The post inside a control cabinet holds a robot arm at working height. Datum: post axis, z = 0 on the deck.

It is welded to the deck and, at z = 1050, to a head plate 196 mm square with a 60 mm cable hole in its middle. Cables come in from the front and leave through that hole; they pass two grommets for 25 mm holes, at y = 0, z = 870 and 920. A sheet-metal backplate for the controls stands square to the front; its flange, 39 mm wide over the bend, lies flat against the front at x = +70, from y = 4 to 37. It has screws M6 at y = 17, z = 120, 440 and 760, which reach 7 mm past the sheet.

The arm puts a steady 770 N·m on the top, 1070 at the peak, in any direction. The tool, 1854 mm out, may sink no more than 1 mm through this post's bending. 120 a year, coated with the chassis.

Stiffness decides, not strength. A square hollow section of 140 x 140 x 6 has about 920 cm⁴. It tilts by 770 N·m × 1.05 m / EI = 0.42 mrad, which is 0.78 mm at the tool. A 120 x 5 section would give 1.5 mm. Stress at the peak is only 1070 / 131 = 8 MPa, or 11 MPa when the arm reaches out over a corner, where the outermost metal is 94 mm from the axis. A square tube is equally stiff along both sides, which suits an arm that swings all round, and its front wall lands on the backplate at x = 70.

The tube is S235, sawn square at 1050 mm, and its inside is the cable duct. Three M6 threads go straight through the 6 mm front wall, so the backplate needs no welded nuts. The two 25 mm cable holes sit in the same wall near the top. All holes are drilled in one jig from one side.

CAD program (CadQuery, mm):

```python
"""Pedestal."""

import cadquery as cq

MOUNT_Z = 1272  # mounting face above the floor
CASTER_HEIGHT, PLATE, BASE_TUBE = 100, 10, (40, 60, 3)
DECK_Z = CASTER_HEIGHT + 2 * PLATE + BASE_TUBE[1]
PEDESTAL = (140, 6)
HEAD_PLATE = (196, 20)
MOUNT_PLATE = (210, 22)
HEAD_Z = MOUNT_Z - MOUNT_PLATE[1]
PEDESTAL_LENGTH = HEAD_Z - HEAD_PLATE[1] - DECK_Z
GROMMET_Z = (1100, 1050)
GROMMET_HOLE = 25
BACKPLATE_Y = 40
BACKPLATE_FLANGE = 36
BACKPLATE_BOLTS = (300, 620, 940)


def box_tube(section, length):
    """Hollow section along z from 0."""
    w, h, wall = section
    bore = (
        cq.Workplane("XY")
        .rect(w - 2 * wall, h - 2 * wall)
        .extrude(length)
        .edges("|Z")
        .fillet(wall)
    )
    return cq.Workplane("XY").rect(w, h).extrude(length).edges("|Z").fillet(2 * wall).cut(bore)


BACKPLATE_BOLT_Y = BACKPLATE_Y - BACKPLATE_FLANGE + 13
PEDESTAL_TAPS = [(BACKPLATE_BOLT_Y, z - DECK_Z) for z in BACKPLATE_BOLTS]
PEDESTAL_WAYS = [(0, z - DECK_Z) for z in GROMMET_Z]

post = (
    box_tube((PEDESTAL[0], *PEDESTAL), PEDESTAL_LENGTH)
    .copyWorkplane(cq.Workplane("YZ", origin=(PEDESTAL[0] / 2, 0, 0)))
    .pushPoints(PEDESTAL_TAPS)
    .circle(6 / 2)
    .cutBlind(-PEDESTAL[1])
    .pushPoints(PEDESTAL_WAYS)
    .circle(GROMMET_HOLE / 2)
    .cutBlind(-PEDESTAL[1])
)

result = post
```
